Across the top of a sensor arch on a driverless truck runs a level member that carries a sensor head of about 10 kg. We need 300 a year. From the middle of its span, it meets a sloping tube at each end, where the axes cross 221.2 mm out at 45°. Those tubes are 60.3 × 28.6 mm with 3 mm walls, the long side lying fore and aft. The head stands on top and is held by M6 screws from below at ±150 mm along and ±17 mm across, each through a 12.7 mm spacer tube. Three leads of up to 5 mm rise into the head on each side, 90 mm from the middle, through grommets for 25 mm holes. The truck shakes it over floor joints.

The member continues the arch, so it is the same 60.3 × 28.6 × 3 tube in S235, sawn and drilled. The leads stay inside it. Both ends are mitred at 22.5°, half of the 45° turn, so that the two cut sections match all round and can be welded without filler pieces. Its axis measures 442 mm between the joints.

The four screw positions have 6.6 mm holes in the top wall and 13 mm holes in the bottom one. The spacer tubes enter from below and stop against the top wall, so the screws clamp solid metal and don't crush the tube. Two 25 mm holes in the top wall pass the leads.

The part in CadQuery (millimetres):

```python
"""Arch crown."""

from math import radians, tan
import cadquery as cq

GA14 = 1.9
PL8 = 7.94
CLEAR = {3: 3.4, 4: 4.5, 5: 5.5, 6: 6.6, 8: 9, 10: 11, 12: 13.5}  # clearance holes
HALF_W = 395
FRAME_X = HALF_W - GA14 - PL8  # inner face of the frame sides
LOOM_HOLE = 25
TUBE, TUBE_CORNER = (28.575, 60.325, 3), 4  # height, fore-and-aft width, wall
ARCH_X = FRAME_X - TUBE[0] / 2
ARCH_KNEE = 1651
ARCH_TOP = 1815
ARCH_RISE = ARCH_TOP - TUBE[0] / 2 - ARCH_KNEE
HEAD_SCREWS = (300, 34)
HEAD_PORT_X = 90
SIDES = (-1, 1)


def box_section(width, height, wall, radius, start, length):
    """Rounded box tube along z."""
    base = cq.Workplane("XY", origin=(0, 0, start))
    bore = base.rect(width - 2 * wall, height - 2 * wall).extrude(length).edges("|Z").fillet(radius - wall)
    return base.rect(width, height).extrude(length).edges("|Z").fillet(radius).cut(bore)


ARCH_MITRE = 22.5
CROWN_X = ARCH_X - ARCH_RISE


def arch_tube(length):
    """Along z from 0, mitred at both ends; +x is the outside of the arch."""
    reach = TUBE[0]
    lean = reach * tan(radians(ARCH_MITRE))
    mitred = (
        cq.Workplane("XZ")
        .polyline([(-reach, lean), (reach, -lean), (reach, length + lean), (-reach, length - lean)])
        .close()
        .extrude(TUBE[1], both=True)
    )
    return box_section(*TUBE, TUBE_CORNER, -20, length + 40).intersect(mitred)


crown = arch_tube(2 * CROWN_X)
for s, diameter in zip(SIDES, (13, CLEAR[6])):
    screws = (
        cq.Workplane("YZ", origin=(s * TUBE[0] / 2, 0, CROWN_X))
        .rarray(HEAD_SCREWS[1], HEAD_SCREWS[0], 2, 2)
        .circle(diameter / 2)
        .extrude(-s * TUBE[2])
    )
    crown = crown.cut(screws)

ports = (
    cq.Workplane("YZ", origin=(TUBE[0] / 2, 0, CROWN_X))
    .pushPoints([(0, s * HEAD_PORT_X) for s in SIDES])
    .circle(LOOM_HOLE / 2)
    .extrude(-TUBE[2])
)
crown = crown.cut(ports)

result = crown
```
